The turning ring on which a shelf rests while a vehicle carries it. 50,000 a year.

Datum: the bearing's axis and the top face of its rotating ring.

- Bearing ring: top face from 480 to 540 mm diameter, with a 540 mm outer edge to centre on. Gear teeth begin 4 mm below the top and reach 565 mm.
- Twelve M8 threads in it on a 501 mm circle, at 15°, 45° and so on.
- Twelve rubber pads lie on top, one centred over each thread. Each has four 6 mm push-in studs, at radii of 240 and 279 mm, 11° either side of the pad's centreline.
- Fixed dish inside: 456 mm. Opening in the body outside: 598 mm.
- Thickness above the bearing: 8 mm at most.
- Load: 570 kg, up to 80 mm off centre, and 523 N m of turning torque.
- It is seen from above and gets scuffed.

The ring lies directly on the bearing, so it only has to carry load over short overhangs. It runs from 462 to 574 mm in diameter and is 7 mm thick. Outside the bearing it overhangs 17 mm. Spread evenly round the rim, 5.6 kN gives about 3 N/mm there and some 6 MPa, so an uneven shelf underside has a wide margin.

A lip 3 mm deep under the ring fits round the bearing's 540 mm edge and centres it. It stops 1 mm above the teeth.

Twelve countersunk M8 screws take the torque. Their heads sink 4.5 mm, which leaves 2.5 mm under them and a flat top. The pads cover the screws and pull off to reach them. Forty-eight plain 6 mm holes hold the studs.

Gravity die-cast A356 gives the ring close to size. Only the seat, the lip's bore and the holes are machined. Black powder coat covers the visible faces.

The model, in CadQuery:

```python
"""Table."""

import cadquery as cq

SIDES = (-1, 1)  # left, right
CLEAR = {3: 3.4, 4: 4.5, 5: 5.5, 6: 6.6, 8: 9}  # ISO 273 medium
SEAT_STOCK = 1.2
LEAD_IN = 0.5
TABLE_R = 287
TABLE_IN_R = 231
TABLE_T = 7
PADS = 12
STUD_D = 6
SLEW_PILOT_R = 270
TABLE_LIP = 3


def turned(*profile):
    """A solid of revolution about z through (r, z)."""
    return cq.Workplane("XZ").polyline(profile).close().revolve(360, (0, 0), (0, 1))


def seat(d, z0, z1, lead=LEAD_IN):
    """A bore from z0 with a lead-in at its mouth z1, below z0."""
    return turned((0, z0), (d / 2, z0), (d / 2, z1 + lead), (d / 2 + lead, z1), (0, z1))


def table_casting():
    """Underside on z = 0; the lip under it centres it on the bearing's outer ring."""
    lip = SLEW_PILOT_R - 1
    return turned(
        (TABLE_IN_R, -SEAT_STOCK),
        (lip - 0.2, -SEAT_STOCK),
        (lip, -TABLE_LIP),
        (lip + 5, -TABLE_LIP),
        (lip + 5.2, 0),
        (TABLE_R, 0),
        (TABLE_R - 0.3, TABLE_T),
        (TABLE_IN_R + 0.4, TABLE_T),
    )


table = table_casting().cut(seat(2 * SLEW_PILOT_R + 0.1, 0, -TABLE_LIP))

# For ISO 10642 screws, with their holes
table = (
    table.copyWorkplane(cq.Workplane("XY", origin=(0, 0, TABLE_T)))
    .polarArray(501 / 2, 15, 360, 12)
    .cskHole(CLEAR[8], 2 * 1.125 * 8, 90)
)

for r in (240, 279):
    for side in SIDES:
        table = (
            table.copyWorkplane(cq.Workplane("XY", origin=(0, 0, TABLE_T)))
            .polarArray(r, 180 / PADS + side * 11, 360, PADS)
            .hole(STUD_D)
        )

result = table
```
